A spray head hangs from a robot's wrist on a square steel tube. We need the flange between tube and wrist.

Wrist side (z = 0): a centring recess 80 H7, 8 mm deep, six M10 threads on a 125 mm circle, and a 10 mm dowel on the same circle, midway between two threads, that stands out 10 mm. The wrist's face is 160 mm across.

Tube side: a tube of 70 × 70 × 6 mm with corners of 9 mm radius, centred on the flange but leaning 11°, its end cut to suit. Two of its sides are square to the dowel's radius, and it leans towards the screw a quarter turn anticlockwise from the dowel, seen from the tube. The M10 socket screws go in from this side.

The tool weighs about 63 kg. Held out sideways, it bends the joint with 480 N m. It works in hot mist and must go back in the same position after removal. 50 a year.

The tube is best welded on, so the flange is S235. It is turned, since centring decides its accuracy. The weld would warp a finished seat, so the wrist-side face and the spigot keep 0.5 mm for a last cut after welding, and the slot is milled then too. Paint keeps the mist off the steel; face, spigot, slot and the floors under the screw heads stay bare and are greased, since paint under a head creeps and lets the short screw slacken.

A spigot 6 mm high, 0.04 mm under 80 mm, centres it in the wrist's recess. The dowel then only has to set the angle. It enters a radial slot, 10 mm wide, 13 mm long and 11 mm deep, so spigot and dowel don't fight each other.

The flange is 148 mm across and 18 mm thick. The screw heads are sunk 11 mm, which leaves 7 mm under them. The most loaded screw sees 4 × 480 / (6 × 0.125) = 2.6 kN, which is easy for an M10. Between the sunk heads and the tube about 10 mm stay free for the weld. A 40 mm hole runs through the middle.

The part in build123d (millimetres):

```python
"""Lance adapter."""

from collections import namedtuple
from functools import cache
from math import acos, radians, sin, tan
from build123d import *

X, Y, Z = Vector(1, 0, 0), Vector(0, 1, 0), Vector(0, 0, 1)
WORLD = Location()
ADD = Mode.ADD
CUT = Mode.SUBTRACT
Drill = namedtuple("Drill", "at along d depth tap tap_depth pitch ream", defaults=(0, 0, 0, False))
Bore = namedtuple("Bore", "at along d depth fit", defaults=(False,))  # flat-bottomed; fit: H7, with a lead-in
Slot = namedtuple("Slot", "place long w depth")  # round-ended, along x; z points out of the metal
Bolts = namedtuple("Bolts", "d length grip places kind", defaults=("ISO4762",))  # grip: from the head to the thread
Round = namedtuple("Round", "outer inner grooves", defaults=((), ()))  # (diameter, z) outlines; circlip grooves (shaft, z)
CLEARANCE = {3: 3.4, 4: 4.5, 5: 5.5, 6: 6.6, 8: 9, 10: 11, 12: 13.5, 16: 17.5, 20: 22}  # ISO 273
CAP_HEAD = {3: (5.5, 2.5), 4: (7, 3), 5: (8.5, 4), 6: (10, 5), 8: (13, 6), 10: (16, 8), 12: (18, 10), 16: (24, 14), 20: (30, 17)}  # ISO 4762: head, key
CIRCLIP = {15: (14.3, 1, 2.2, 3.6, 3.4, 1.7, 3.3, 0.7), 20: (19, 1.2, 2.6, 4, 4, 2, 3.6, 1.3), 30: (28.6, 1.5, 3.5, 5, 4, 2, 4.2, 3.2), 35: (33, 1.5, 3.9, 5.6, 5, 2.5, 5, 4.1),
           40: (37.5, 1.75, 4.4, 6, 5, 2.5, 5.6, 6), 50: (47, 2, 5.1, 6.9, 5, 2.5, 6.3, 9.8), 65: (62, 2.5, 6.3, 7.8, 6, 3, 7, 18)}
LEAD_IN = 0.5
SLIP = 0.04


def axis(frame, at, along, x=None):
    """A place in frame whose z points along."""
    return frame * Plane(at, x or (Y if abs(along.X) > 0.9 else X), along).location


def pointing(place, way=Z):
    return (place * Pos(way)).position - place.position


def circle(frame, d, count, z=0, start=0, step=None, down=False):
    """Places on a bolt circle; down turns them over."""
    return [frame * Rot(0, 0, start + k * (step or 360 / count)) * Pos(d / 2, 0, z) * Rot(180 * down, 0, 0) for k in range(count)]


def mouths(places, home, z=0):
    """Where each screw's line enters the piece that stands at home, and which way it runs."""
    local = [home.inverse() * place * Pos(0, 0, z) for place in places]
    return [(Vector(*(round(v, 4) for v in p.position)), Vector(*(round(v, 8) for v in pointing(p, -Z)))) for p in local]


def cleared(bolts, home, above=0):
    return [Drill(at, along, CLEARANCE[bolts.d], bolts.grip + above + 1) for at, along in mouths(bolts.places, home, above)]


def sunk(bolts, home, depth):
    return [Bore(at, along, CAP_HEAD[bolts.d][0] + (2 if bolts.d > 8 else 1), depth) for at, along in mouths(bolts.places, home, depth)]


def slotted(places, home, over=False, size=None):
    """Where a pilot or another dowel already centres the piece, a dowel only clocks it, between the H7 flanks of a slot that points at that centre."""
    return [Slot(home.inverse() * place * Rot(180 * over, 0, 0), *(size or DOWEL_SLOT)) for place in places]


def steps(z, *parts, inside=False, tips=0):
    """The outline of a stepped shaft or bore from z on, through (diameter, end), with its edges chamfered, but for a gear's tips."""
    out, way = [], 1 if inside else -1
    for k, (d, end) in enumerate(parts):
        first, last = (d > 12 and d != tips and (not 0 <= j < len(parts) or way * (parts[j][0] - d) > 2 * LEAD_IN) for j in (k - 1, k + 1))
        out += [(d + way * 2 * LEAD_IN, z), (d, z + LEAD_IN)] if first else [(d, z)]
        out += [(d, end - LEAD_IN), (d + way * 2 * LEAD_IN, end)] if last else [(d, end)]
        z = end
    return tuple(out)


def bored(z, *parts):
    return steps(z, *parts, inside=True)


def oblong(u0, u1, v0, v1, r=0):
    return [(u0, v0, r), (u1, v0, r), (u1, v1, r), (u0, v1, r)]


SHOULDER_OUT, SHOULDER_UP, LOWER_ARM, ELBOW_OFFSET, FOREARM_REACH, WRIST_REACH = 720, 600, 1075, 225, 1280, 235
ARM_LEAN, ELBOW_DROP, WRIST_DROP = 16.5, 32, 85.5
PLATE = 25
POST_HIGH = 300
SPACER_HIGH = 30
DECK_TOP = 2 * PLATE + POST_HIGH
SUB_PLATE = Pos(0, 0, DECK_TOP + SPACER_HIGH)
BASE = SUB_PLATE * Pos(0, 0, PLATE)
ARM = BASE * Pos(-SHOULDER_OUT, 0, SHOULDER_UP) * Rot(0, ARM_LEAN, 0)
ELBOW = ARM * Pos(0, 0, LOWER_ARM) * Rot(0, -ELBOW_DROP, 0)
WRIST = ELBOW * Pos(-FOREARM_REACH, 0, ELBOW_OFFSET)
HAND = WRIST * Rot(0, 90 - WRIST_DROP, 0)
FLANGE = axis(HAND, (0, 0, -WRIST_REACH), -Z)
DOWEL = (10, 20)
DOWEL_SLOT = (13, DOWEL[0], 11)  # length, width, depth
FLANGE_RECESS = 80
ADAPTER_THICK = 18
ADAPTER = Round(steps(-6, (FLANGE_RECESS - SLIP, 0), (148, ADAPTER_THICK)), bored(-6, (40, ADAPTER_THICK)))
ADAPTER_SCREWS, FLANGE_DOWEL = Bolts(10, 20, 7, circle(FLANGE, 125, 6, 7)), circle(FLANGE, 125, 1, 0, 90)
ADAPTER_BORES, ADAPTER_HOLES = sunk(ADAPTER_SCREWS, FLANGE, 11), cleared(ADAPTER_SCREWS, FLANGE)
ADAPTER_SLOTS = slotted(FLANGE_DOWEL, FLANGE, True)


def corners(points):
    """Each corner (u, v, radius) of an outline: its point, or the start, middle and end of its arc."""
    out = []
    for a, b, c in zip([points[-1], *points], points, [*points[1:], points[0]]):
        here, r = Vector(*b[:2]), b[2] if len(b) > 2 else 0
        if not r:
            out.append([here])
            continue
        back, on = (Vector(*a[:2]) - here).normalized(), (Vector(*c[:2]) - here).normalized()
        half = acos(back.dot(on)) / 2
        out.append([here + back * (r / tan(half)), here + (back + on).normalized() * (r / sin(half) - r), here + on * (r / tan(half))])
    return out


def figure(points):
    """The sketch of an outline."""
    turns = corners(list(points))
    with BuildSketch() as sketch:
        with BuildLine():
            for turn, following in zip(turns, turns[1:] + turns[:1]):
                if len(turn) == 3:
                    ThreePointArc(*turn)
                if (following[0] - turn[-1]).length > 1e-6:
                    Line(turn[-1], following[0])
        make_face()
    return sketch.sketch


def spun(points):
    """An outline in (diameter, z), revolved about z."""
    with BuildPart() as part:
        revolve(Plane.XZ * figure([(p[0] / 2, *p[1:]) for p in points]), Axis.Z)
    return part.part


def revolved(points, place=WORLD, mode=ADD):
    add(place * spun(points), mode=mode)


def turned(shape):
    inner = shape.inner or ((0, shape.outer[0][1]), (0, shape.outer[-1][1]))
    revolved([*shape.outer, *reversed(inner)])
    for shaft, z in shape.grooves:
        root, wide, *_ = CIRCLIP[shaft]
        revolved(oblong(root, shaft + 1, z, z + wide + 0.1), mode=CUT)


@cache
def drill_shape(d, depth, tap_d, tap_depth, ream):
    point = d / 2 / tan(radians(59))
    if tap_d:
        return spun([(0, -0.3), (tap_d, -0.3), (tap_d, tap_depth), (d, tap_depth), (d, depth), (0, depth + point)])
    if ream:
        return spun([(0, -0.3), (d, -0.3), (d, depth), (0, depth + point)])
    return spun([(0, -0.3), (d, -0.3), (d, depth), (0, depth + point)])


def mouth_depth(bore, bores):
    """How far under its face a bore begins, where it lies in a wider one."""
    return max([0, *(other.depth for other in bores if other.at == bore.at and other.along == bore.along and other.d > bore.d)])


@cache
def slot_shape(long, w, depth):
    with BuildPart() as part:
        with BuildSketch(Plane.XY.offset(-LEAD_IN)) as outline:
            SlotOverall(long, w)
        extrude(outline.sketch, LEAD_IN - depth)
        extrude(outline.sketch, LEAD_IN + 0.3, taper=-45)
    return part.part


def machined(bores=(), holes=(), slots=()):
    """Slots and bores with their lead-ins, then the drilled, reamed and tapped holes."""
    tools = [place * slot_shape(*size) for place, *size in slots]
    for bore in bores:
        top, lead = mouth_depth(bore, bores), LEAD_IN * bore.fit
        rim = [(bore.d + 2 * lead + 0.6, top - 0.3), (bore.d, top + lead)] if lead else [(bore.d, top - 0.3)]
        tools.append(Plane(bore.at, z_dir=bore.along) * spun([(0, top - 0.3), *rim, (bore.d, bore.depth), (0, bore.depth)]))
    tools += [Plane(h.at, z_dir=h.along) * drill_shape(h.d, h.depth, h.tap, h.tap_depth, h.ream) for h in holes]
    add(tools, mode=CUT)


with BuildPart() as part:
    turned(ADAPTER)
    machined(ADAPTER_BORES, ADAPTER_HOLES, ADAPTER_SLOTS)

result = part.part
```
